Inside a radio-controlled carrier, one rail along each side wall holds up two electronics trays and takes the pull of the battery strap.

Datum: mid-length, on the rail's top level; x runs to the rear.
- Steel cross rails meet its ends at x = ±274.
- Two 25 mm square posts meet its underside, 25 mm below the top, at x = ±122.
- M5 screws enter from above, 12.5 mm from the wall, at x = -235, -85, 35, 85, 175 and 235, on both sides of the vehicle.
- M6 screws come through the wall at x = -200, 0 and 200, 12.5 mm below the top, and reach 12.5 mm in.
- The screws at 35 and 85 each pull up with 400 N.
- Trays hang from 32 mm inboard of the wall.
- The air is damp.
- 80 a year.

Strength hardly matters here. Between the wall screw at 0 and the post at 122, the strap's pull bends the rail with 14.6 N m, which is under 15 MPa in a 25 x 25 x 2 mm tube, screw hole included. What matters is a flat top, a flat side and a good grip for screws.

Square S235 tube gives both faces as bought, welds to its neighbours and only needs sawing to 548 mm. Its 2 mm wall would hold just two and a half turns of an M5 thread, so the holes are made for rivet nuts: 7 mm for M5 and 9 mm for M6, each with a small countersink so that the nut's head lies flush. Bare S235 rusts in damp air, so the welded frame is painted black before the nuts are set.

The wall holes face outward, so the rail for the other side is turned end for end. I therefore drill the top holes symmetrically, at ±35, ±85, ±175 and ±235. One part serves both sides, and two holes stay empty on each.

The model, in CadQuery:

```python
"""Top rail, as it lies on the vehicle's left.

The origin is the centre of the tube, 12.5 mm below the brief's datum; the side wall is at -y.
"""

import cadquery as cq

BODY_L = 610
PANEL_T = 6
INNER_Y = BODY_L / 2 - PANEL_T
TUBE = 25
TUBE_WALL = 2
TUBE_R = 3
TOP_RAIL_L = 2 * (INNER_Y - TUBE)
RAIL_SCREW_Y = (-200, 0, 200)
RIVET_NUT = {5: (7, 9.5), 6: (9, 11.5)}  # thread: hole, length of the nut as set; only the holes are drawn
POWER_TRAY_NUTS, STRAP_NUTS, RADIO_TRAY_NUTS = (-235, -85), (35, 85), (175, 235)
RAIL_NUTS = POWER_TRAY_NUTS + STRAP_NUTS + RADIO_TRAY_NUTS
RAIL_HOLES = sorted({s * y for y in RAIL_NUTS for s in (1, -1)})


def tube(length, width, height):
    outer = cq.Workplane().box(length, width, height).edges("|X").fillet(TUBE_R)
    inner = (
        cq.Workplane()
        .box(length, width - 2 * TUBE_WALL, height - 2 * TUBE_WALL)
        .edges("|X")
        .fillet(TUBE_R - TUBE_WALL)
    )
    return outer.cut(inner)


def rivet_nut_holes(body, face, xs, thread):
    hole = RIVET_NUT[thread][0]
    return (
        body.faces(face)
        .workplane(origin=(0, 0, 0))
        .pushPoints([(x, 0) for x in xs])
        .cskHole(hole, hole + 1, 90, depth=TUBE_WALL + 1)
    )


rail = tube(TOP_RAIL_L, TUBE, TUBE)
rail = rivet_nut_holes(rail, ">Z", RAIL_HOLES, 5)
rail = rivet_nut_holes(rail, "<Y", RAIL_SCREW_Y, 6)

result = rail
```
